- Keeps a drone's folding leg open; a finger pushes it in to free the leg.
- Datum: the leg's pivot; x runs outward. The latch slides along x, 3.7 mm above the pivot.
- Bracket: a slot 9 mm wide and 2.9 mm high, from x −2.6 to its mouth at x 11.4. A Ø2.5 screw crosses it upright at x 4.5.
- Spring: Ø2.8 mm, pushes outward; its end should rest at x 1.3.
- Leg: two hooks come down on the latch. Their inner faces lean outward, from x 11.8 at the latch to 13.1 at the hooks' top, with a gap of 3.2 mm between the hooks. The window below them is 7.8 mm wide, and the leg's outer face lies at x 16.8.
- Load: 390 N downward from the hooks when a foot catches in landing.
- An opening leg must push the latch back by itself.
- Mud and rain; 750 a year.

The load presses across the latch, so a flat plate lying in the bracket's slot can take it. I choose 6061, 2.5 mm thick.

The outline is a stepped tee. The body is 8.4 mm wide, to slide freely in the slot. Shoulders 6 mm wide reach to x 14.9, under both hooks. A nose 2.4 mm wide passes between the hooks to x 20.2, where a finger finds it about 3.4 mm proud of the leg.

The hooks load the shoulders about 2 mm outside the bracket's mouth. There 390 N makes 0.76 N·m on a section 6.6 × 2.5 mm, or 110 MPa, less than half of the alloy's yield strength.

Pushing in 3.1 mm frees the hooks, and the nose is then still just proud. The bracket's screw runs through a slot in the plate that allows 3.4 mm of travel and keeps the latch captive.

An opening leg brings the hooks up from below. Their leaning faces meet the lower edge of the shoulders and push the latch in, so the plate needs no bevel.

Everything is in the outline, so the laser makes it. Tumbling rounds the edges, and anodising hardens the sliding faces.

The model, in FreeCAD:

```python
"""Leg latch. x counts from the leg's pivot; z = 0 is the plate's underside, 2.45 mm above the pivot."""

import FreeCAD as App
import Part
from FreeCAD import Vector

LEG_SCREW_XS = (-18, 20.5)
PIVOT_X = 16
LUG_BROW_X = 11.2
LATCH_T = 2.5
LATCH_XS = (1.3, 14.9, 20.2)
LATCH_W, LATCH_SHOULDER_W, LATCH_NOSE_W = 8.4, 6, 2.4
LATCH_TRAVEL = 3.4
LATCH_PLAY = 0.3
HOOK_XS = (11.8, 13.1)


def slot_overall(x, length, width):
    """A slot's face along x, centred on (x, 0)."""
    r = width / 2
    dx = length / 2 - r
    return Part.Face(Part.Wire([
        Part.LineSegment(Vector(x - dx, -r, 0), Vector(x + dx, -r, 0)).toShape(),
        Part.Arc(Vector(x + dx, -r, 0), Vector(x + dx + r, 0, 0), Vector(x + dx, r, 0)).toShape(),
        Part.LineSegment(Vector(x + dx, r, 0), Vector(x - dx, r, 0)).toShape(),
        Part.Arc(Vector(x - dx, r, 0), Vector(x - dx - r, 0, 0), Vector(x - dx, -r, 0)).toShape(),
    ]))


def leg_latch_outline():
    """Its shoulders lie under the leg's hooks, and a finger pushes its nose; the bracket's screw runs through the slot and keeps it captive."""
    back, shoulder, nose = LATCH_XS
    half = [(back, LATCH_W / 2), (LUG_BROW_X - 1, LATCH_W / 2), (HOOK_XS[0], LATCH_SHOULDER_W / 2), (shoulder, LATCH_SHOULDER_W / 2), (shoulder, LATCH_NOSE_W / 2), (nose, LATCH_NOSE_W / 2)]
    points = [Vector(x, -y, 0) for x, y in half] + [Vector(x, y, 0) for x, y in half[::-1]]
    tee = Part.Face(Part.makePolygon(points + points[:1]))
    slot = slot_overall(LEG_SCREW_XS[1] - PIVOT_X + LATCH_TRAVEL / 2, LATCH_TRAVEL + 2.5, 2.5 + 2 * LATCH_PLAY)
    return tee.cut(slot).Faces[0]


latch = leg_latch_outline().extrude(Vector(0, 0, LATCH_T))

# the upright edges at the back and the nose
corners = [
    e for e in latch.Edges
    if abs(e.CenterOfMass.z - LATCH_T / 2) < 1e-4
    and min(abs(e.CenterOfMass.x - LATCH_XS[0]), abs(e.CenterOfMass.x - LATCH_XS[2])) < 1e-4
]
latch = latch.makeFillet(1, corners)

result = latch
Part.show(result)
```
